An aircraft's tail boom sits in a thin-walled socket, 64 mm in outside diameter, and M6 bolts go straight through both. Each bolt's head, 10 mm across, needs a flat seat on the round socket that spreads its clamping force. When the fin is loaded at top speed the boom also twists, which can push the seat sideways, round the socket, with about 330 N. A cover overhead leaves ample height. The yearly need is 12.

A bolt head alone would press on about 44 mm2 of a curved, thin wall. This block spreads the force over a footprint of 24 by 15 mm, some 325 mm2 after the hole.

Its underside is an arc of 32.1 mm radius, which leaves 0.1 mm for adhesive on the socket. The sideways 330 N then puts only about 1 MPa on the bond. The top is flat, 36 mm from the boom's axis, so the metal is 3.9 mm thick under the head and about 6 mm at the edges.

The arc and flat are one profile, so the laser cuts the block from 15 mm plate of 6061 and only the 6.6 mm bolt hole is drilled afterwards. No milling set-up is needed for a dozen pieces.

CAD program (build123d, mm):

```python
"""Bolt saddle."""

from build123d import *

SOCKET_D = 64
LEFTWARD = Rot(-90, 0, 0)
BOLT_SEAT = SOCKET_D / 2 + 4
BOLT_SADDLE = (24, 15)
seat = BOLT_SEAT
bore = 6.6

with BuildPart() as saddle:
    with BuildSketch():
        with Locations((0, seat)):
            Rectangle(BOLT_SADDLE[0], seat - SOCKET_D / 2 + 4, align=(Align.CENTER, Align.MAX))
        Circle(SOCKET_D / 2 + 0.1, mode=Mode.SUBTRACT)
    extrude(amount=BOLT_SADDLE[1] / 2, both=True)
    with Locations(LEFTWARD):
        Hole(bore / 2, seat + 1)

result = saddle.part
```
